By turning this screw a fitter sets a hydraulic valve's pressure with a 5 mm hexagon key or, lightly, by finger. It is fitted from inside a cap. Depths are below the cap's top face: M12 × 0.75 thread to 4.83 mm, then a 14 mm seal bore with a snap ring of 1 mm wire centred at 15.25 mm. The screw must move seven turns between shoulder and ring.

It loads a spring 7.4 mm across and 20.3 mm long when free. The spring's fixed end is 9.93 mm deep, and it must be 16.5 mm long two turns before the inner stop. A 7.4 mm guide tube, up to 0.3 mm off centre, rises to 11.35 mm deep. An M12 lock nut must pass over the outer end, which may stand at most 28 mm above the cap. Inside pressure can reach 350 bar, and the outside gets wet. The finest hob on hand is module 0.3; make 5,000 a year.

Height decides the layout: the spring goes inside the screw, in a 7.8 mm pocket 20.15 mm deep. The outer end then stands 22.2 mm above the cap at most.

The head is 13.92 mm across and 5 mm long. Its groove, 11.6 mm at the root and 3.05 mm wide, takes an O-ring with a backup ring on the outer side, away from the pressure. The head's 0.5 mm chamfer lands on the snap ring and holds it in its groove. The pocket's mouth widens to 8.4 mm, which clears the guide tube by 0.5 mm a side when it is centred, and by 0.2 mm when it floats 0.3 mm off.

The thinnest neck, at the thread relief, is 10.9 mm over 8.4 mm, or 38 mm². Pressure on the head presses it with 3.5 kN, about 91 MPa, and pressure inside it adds a hoop stress of about 137 MPa. 42CrMo4 bears both easily. The part is turned, then zinc plated.

The key socket is broached 4.5 mm deep. The finger grip has 36 hobbed teeth, 11 mm over the tips, so the nut slides over them.

CAD program (FreeCAD, mm):

```python
"""Adjuster: z = 0 is its inner end, and +z points outward.

Names ending in _Z are heights above a plane 21.9 mm below the cap's top face.
"""

import math
import FreeCAD as App
import Part
from FreeCAD import Vector

EDGE = 0.2
DRILL_POINT = 118
ADJUST_THREAD, ADJUST_PITCH = 12, 0.75
INNER_GLAND = 1.2
GLAND_W = 2.2
BACKUP_T = 0.85
FLOAT = 0.15  # end play of the guide tube, which pressure holds against the cap
TURNS_IN = 2
LEDGE = 2
SEAT_Z = LEDGE + FLOAT
SEAT_FLANGE_T = 3
SEAT_FLOOR = 0.6
PILOT_D = 2
GUIDE_OUTER = 7.4
BALL_D = 3
HOLDER_TOP = 8.1
SEAL_BORE = 14
STOP_WIRE = 1
STOP_Z = SEAT_Z + SEAT_FLANGE_T + 1.5 * STOP_WIRE
HEAD_D, HEAD_L, HEAD_CHAMFER = SEAL_BORE - 0.08, 5, STOP_WIRE / 2  # the chamfer holds the stop ring in its groove
ADJUSTER_Z = STOP_Z + STOP_WIRE / math.sqrt(2) - HEAD_CHAMFER - (SEAL_BORE - HEAD_D) / 2 + TURNS_IN * ADJUST_PITCH
ADJUSTER_POCKET_D = 7.8
ADJUSTER_MOUTH_D, ADJUSTER_MOUTH_APEX, MOUTH_CHAMFER = GUIDE_OUTER + 1, 12, 0.4  # room for the guide tube and the spring's inner end to float
ADJUST_THREAD_END, STEM_D = 21.8, 9.6
SOCKET_AF, SOCKET_L, SOCKET_DRILL, SOCKET_APEX, SOCKET_MOUTH = 5.05, 4.5, 5.2, 7, 6  # for a 5 mm key, which sets it and holds it while the nut is locked
SPLINE_START, ADJUSTER_L, SPLINE_CHAMFER = 25.4, 32, 0.4
SPLINE_TEETH, SPLINE_MODULE, SPLINE_SHIFT = 36, 0.3, -0.65
SPLINE_D = SPLINE_MODULE * (SPLINE_TEETH + 2 + 2 * SPLINE_SHIFT)
SPLINE_ROOT, SPLINE_GAP_ROOT, SPLINE_GAP_TIP = SPLINE_D - 4.5 * SPLINE_MODULE, 0.3, 0.65
ADJUSTER_OUTSIDE = [(HEAD_D - 2 * HEAD_CHAMFER, 0), (HEAD_D, HEAD_CHAMFER), (HEAD_D, HEAD_L - EDGE), (HEAD_D - 2 * EDGE, HEAD_L), (ADJUST_THREAD, HEAD_L),
                    (ADJUST_THREAD, ADJUST_THREAD_END - 1), (STEM_D, ADJUST_THREAD_END), (STEM_D, SPLINE_START),
                    (SPLINE_D, SPLINE_START + 0.7), (SPLINE_D, ADJUSTER_L - 2 * SPLINE_CHAMFER), (SPLINE_D - 2 * SPLINE_CHAMFER, ADJUSTER_L)]
ADJUSTER_GROOVE = (SEAL_BORE - 2 * INNER_GLAND, HEAD_D, 1, GLAND_W + BACKUP_T, 0)
ADJUSTER_RELIEF = (ADJUST_THREAD - 1.1, ADJUST_THREAD, HEAD_L, 2 * ADJUST_PITCH, 0)
BALL_Z = SEAT_Z + SEAT_FLOOR + math.sqrt(BALL_D ** 2 - PILOT_D ** 2) / 2
PILOT_SPRING_Z = BALL_Z + HOLDER_TOP
PILOT_SPRING = dict(wire=1.2, outer=7.4, active_coils=6.5, free_length=20.3, fitted_length=16.5)
ADJUSTER_POCKET_L = PILOT_SPRING_Z + PILOT_SPRING["fitted_length"] - ADJUSTER_Z
UP = Vector(0, 0, 1)


def polygon(points):
    return Part.Face(Part.makePolygon(points + points[:1]))


def outline(corners):
    return polygon([Vector(d / 2, 0, z) for d, z in corners])


def groove(root, rim, z, width, slope, ramp=0):
    return outline([(rim, z - slope), (root, z), (root, z + width), (rim, z + width + ramp)])


def drilled(d, start, apex):
    point = math.copysign(d / 2 / math.tan(math.radians(DRILL_POINT / 2)), apex - start)
    return outline([(0, start), (d, start), (d, apex - point), (0, apex)])


def countersink(d, z, way):
    return outline([(0, z), (d, z), (0, z + way * d / 2)])


profile = outline([(0, 0), *ADJUSTER_OUTSIDE, (0, ADJUSTER_L)]).cut([
    groove(*ADJUSTER_GROOVE),
    groove(*ADJUSTER_RELIEF),
    drilled(ADJUSTER_MOUTH_D, 0, ADJUSTER_MOUTH_APEX),
    countersink(ADJUSTER_MOUTH_D + 2 * MOUTH_CHAMFER, 0, 1),
    drilled(SOCKET_DRILL, ADJUSTER_L, ADJUSTER_L - SOCKET_APEX),
    countersink(SOCKET_MOUTH, ADJUSTER_L, -1),
])
adjuster = profile.Faces[0].revolve(Vector(0, 0, 0), UP, 360)

socket_r = SOCKET_AF / math.sqrt(3)
socket = polygon([Vector(socket_r * math.cos(math.radians(a)), socket_r * math.sin(math.radians(a)), ADJUSTER_L)
                  for a in range(0, 360, 60)]).extrude(UP * -SOCKET_L)
adjuster = adjuster.cut(socket)
adjuster = adjuster.cut(Part.makeCylinder(ADJUSTER_POCKET_D / 2, ADJUSTER_POCKET_L))

# the last point carries the gap clear of the spline's outside
gap_side = [(SPLINE_ROOT / 2, SPLINE_GAP_ROOT / 2), (SPLINE_D / 2, SPLINE_GAP_TIP / 2), (SPLINE_D / 2 + 1, SPLINE_GAP_TIP / 2)]
gap = polygon([Vector(x, -y, SPLINE_START) for x, y in gap_side]
              + [Vector(x, y, SPLINE_START) for x, y in gap_side[::-1]]).extrude(UP * (ADJUSTER_L - SPLINE_START))
adjuster = adjuster.cut([gap.rotated(Vector(0, 0, 0), UP, (i + 0.5) * 360 / SPLINE_TEETH) for i in range(SPLINE_TEETH)])

result = adjuster.removeSplitter()
Part.show(result)
```
